Please design the wall round a crawler's travel motor. Datum: the drive's axis, with z measured inboard from the track's middle plane.

- In front stands a flat end plate, its rear face 248 ahead of the axis, reaching 120 above and below it. The wall is fixed to that.
- A 25 mm drive plate, z 117 to 142, is welded inside the wall. It must hold a 274 mm seat and tooling holes out to radius 154.
- The drive's fixed and turning halves meet at z 98, where a seal must be kept from stones.
- Motor, valves and hoses reach z 248 and stay within radius 132, except where the hoses run forward to the end plate. A flat cover closes the inboard side.
- The track's inner face passes at radius 214.

The lowest point may strike stones and kerbs. The wall also helps hold the drive plate square. Two per machine, 240 a year.

One strip can wrap the whole drive: round at the rear, with two straight legs running forward to the end plate. It is laser cut from 8 mm S355 and rolled between the legs, so the wall itself has no joint between its two ends.

The outside radius is 170. That leaves 162 inside for the drive plate, 8 beyond its tooling holes, and 44 to the track. The legs are 217 long and close in by 12 degrees each, so they meet the end plate at its edges, 120 above and below the axis.

The band is 179 wide, from z 76 to z 255. Outboard it overhangs the seal gap by about 22 mm. Inboard it passes the valves by 7, which leaves room for a flush cover. The strip is too long to tumble, so its open inboard edge is ground off by 0.5. The outboard edge, at z 76, is open too, and left sharp it could cut hands that pass it as the drive is fitted, so it is also ground off by 0.5.

The part in FreeCAD (millimetres):

```python
"""Housing band, about the drive's axis: x points to the rear and z outboard, so the brief's z values are negative here."""

import FreeCAD as App
import Part
from FreeCAD import Vector
from math import asin, atan2, cos, hypot, sin, sqrt

PITCH = 72.5
LINKS = 74
SPROCKET_TEETH = 20
HUMP = 38  # the carrier roller lifts the upper run by this much
RUNS = (LINKS - SPROCKET_TEETH) * PITCH
WHEEL_Y = (RUNS**2 - 4 * HUMP**2) / (4 * RUNS)  # from the middle between sprocket and idler back to the drive's axis; TAIL_Y starts there too
EDGE_BREAK = 0.5  # on open edges of pieces that are too large to tumble
TAIL_Y = 715
END_T = 15
BAND_R, BAND_T, BAND_MOUTH, HOUSING_Z = 170, 8, 120, -255
BAND_EDGE = -76
BAND_X = TAIL_Y + END_T - WHEEL_Y
BAND_LEAN = asin(BAND_R / hypot(BAND_X, BAND_MOUTH)) - atan2(BAND_MOUTH, -BAND_X)
BAND_LEG = sqrt(BAND_X**2 + BAND_MOUTH**2 - BAND_R**2)


def leg_point(along, r, k):
    """A point on a leg, at this distance along it from the arc of radius r; k is 1 for the +y leg and -1 for the -y leg."""
    return Vector(
        -along * cos(BAND_LEAN) - r * sin(BAND_LEAN),
        k * (r * cos(BAND_LEAN) - along * sin(BAND_LEAN)),
        HOUSING_Z,
    )


inner_r = BAND_R - BAND_T
outer = [leg_point(BAND_LEG, BAND_R, -1), leg_point(0, BAND_R, -1), leg_point(0, BAND_R, 1), leg_point(BAND_LEG, BAND_R, 1)]
inner = [leg_point(BAND_LEG, inner_r, 1), leg_point(0, inner_r, 1), leg_point(0, inner_r, -1), leg_point(BAND_LEG, inner_r, -1)]
profile = Part.Wire([
    Part.LineSegment(outer[0], outer[1]).toShape(),
    Part.Arc(outer[1], Vector(BAND_R, 0, HOUSING_Z), outer[2]).toShape(),
    Part.LineSegment(outer[2], outer[3]).toShape(),
    Part.LineSegment(outer[3], inner[0]).toShape(),
    Part.LineSegment(inner[0], inner[1]).toShape(),
    Part.Arc(inner[1], Vector(inner_r, 0, HOUSING_Z), inner[2]).toShape(),
    Part.LineSegment(inner[2], inner[3]).toShape(),
    Part.LineSegment(inner[3], outer[0]).toShape(),
])
part = Part.Face(profile).extrude(Vector(0, 0, BAND_EDGE - HOUSING_Z))
for level in (HOUSING_Z, BAND_EDGE):  # the inboard edge, then the outboard one
    edges = [e for e in part.Edges if abs(e.CenterOfMass.z - level) < 1e-4 and e.Length > 2 * BAND_T]
    part = part.makeChamfer(EDGE_BREAK, edges)

result = part
Part.show(result)
```
